- Guides the push rod that resets a motor overload relay from the door.
- Datum: midway between the two fixing screws, on the seat; z toward the door.
- Screws: 3.5 mm tapping screws, 25 mm long, at (0, ±14). Their holes in the seat are 11 mm deep.
- Seat: 42 mm long in y, from x = −6 to 5. Beyond it, toward +x, nothing stands higher than the seat over that length, and the space may be covered.
- Rod: 10 mm in diameter, axis at (16, −41), sliding 5.1 mm with about 8 N. A clip 16 mm across on the rod stops against the guide's rear face at z = 28.
- Below the guide a button moves: x = −4 to 22, y = −58 to −37, up to z = 22.5. Keep clear of it.
- Live terminals close by.
- Make 3,000 a year.

The rod stands 41 mm to the side of the screws' midpoint and its guide 28 mm above the seat, so the bracket is an overhanging arm. Live terminals nearby call for an insulator. I compression-mould it in BMC, which is stiff enough for a push that goes mostly straight through the rod.

The foot is 16 mm high, so a 25 mm screw still has 9 mm in the cover. Beside it rises a block 16 mm wide. Its front slopes from the guide down to the foot, so depth is kept where the arm bends and removed where it does not.

The nose holds a bore 15 mm long, 10.6 mm at the clip's end and slightly narrower in front from draft. The rod stays free along the whole bore. An 8 mm blend fills the corner under the nose, where a sharp one would crack first. The block is cored from the seat side to even out its walls.

One side leans the other way from the rest. Under the nose, the block's side near y = −21 is formed by the mould half on the seat side. If it narrowed toward the door like the other sides, the 22 mm from the seat to the blend would make an undercut of 0.2 mm, and BMC is too rigid to spring past it. So this side leans 0.5° toward the seat, where it stands at y = −20.5. The foot's side lies in the same plane, which saves a step between the two.

CAD program (CadQuery, mm):

```python
"""Reset bracket. The brief's datum lies at (74, 0, 78) here; the axes point the same way."""

import cadquery as cq

DRAFT = 0.5
CLEAR = {2.9: 3.2, 3: 3.4, 3.5: 3.8, 4: 4.5, 5: 5.5, 6: 6.6}  # clearance holes
RELAY_TOWER = 78
ROD_AT = (90, -41)
ROD_D = 10
BRACKET_X, BRACKET_HALF, BRACKET_FOOT, BRACKET_NOSE, BRACKET_SCREWS = (68, 82, 98), 21, 94, (106, 121), [(74, -14), (74, 14)]
BRACKET_BLEND = 8


def block(u0, u1, v0, v1, start, end, radius=0):
    """A drafted block between two heights, narrowing upward; radius rounds its upright edges."""
    sketch = cq.Sketch().rect(u1 - u0, v1 - v0)
    if radius:
        sketch = sketch.vertices().fillet(radius)
    return (
        cq.Workplane("XY", origin=((u0 + u1) / 2, (v0 + v1) / 2, start))
        .placeSketch(sketch)
        .extrude(end - start, taper=DRAFT)
    )


def discs(d, centres, start, end):
    """Drafted round pins between two heights, narrowing upward."""
    return (
        cq.Workplane("XY", origin=(0, 0, start))
        .pushPoints(centres)
        .circle(d / 2)
        .extrude(end - start, taper=DRAFT)
    )


(left, middle, right), (back, front), throat = BRACKET_X, BRACKET_NOSE, 0.4 - BRACKET_HALF

bracket_nose = block(middle + 0.3, right - 0.3, ROD_AT[1] - 8, 1 - BRACKET_HALF, back, front)

blend = (
    cq.Workplane("YZ", origin=(middle + 0.6, 0, 0))
    .moveTo(throat - BRACKET_BLEND - 1, back)
    .lineTo(throat - BRACKET_BLEND, back)
    .tangentArcPoint((throat, back - BRACKET_BLEND), relative=False)
    .lineTo(throat, back - BRACKET_BLEND - 1)
    .lineTo(throat + 1, back + 1)
    .close()
    .extrude(right - middle - 1.2)
)

slope = (
    cq.Workplane("YZ", origin=(left, 0, 0))
    .polyline([(BRACKET_HALF, BRACKET_FOOT), (BRACKET_HALF, front), (ROD_AT[1] + 10, front)])
    .close()
    .extrude(right - left)
)

# The seat-side mould half forms the side under the nose, so that side narrows toward the seat; cut before the nose and blend are added
seat_side_mould = block(left - 1, right + 1, -BRACKET_HALF - 2, 0.5 - BRACKET_HALF, RELAY_TOWER, back + 2)

bracket = (
    block(middle, right, -BRACKET_HALF, BRACKET_HALF, RELAY_TOWER, front)
    .union(block(left, middle + 1, -BRACKET_HALF, BRACKET_HALF, RELAY_TOWER, BRACKET_FOOT))
    .cut(seat_side_mould)
    .union(bracket_nose)
    .union(blend)
    .cut(slope)
    .cut(block(middle - 2, right - 4, 4 - BRACKET_HALF, BRACKET_HALF - 4, RELAY_TOWER, BRACKET_FOOT - 4, 2))
    .cut(block(middle + 4, right - 4.5, 4.5 - BRACKET_HALF, -2, RELAY_TOWER, back - 4, 2))
    .cut(discs(ROD_D + 0.6, [ROD_AT], back, front))
    .cut(discs(CLEAR[3.5] + 0.3, BRACKET_SCREWS, RELAY_TOWER, BRACKET_FOOT))
)

result = bracket
```
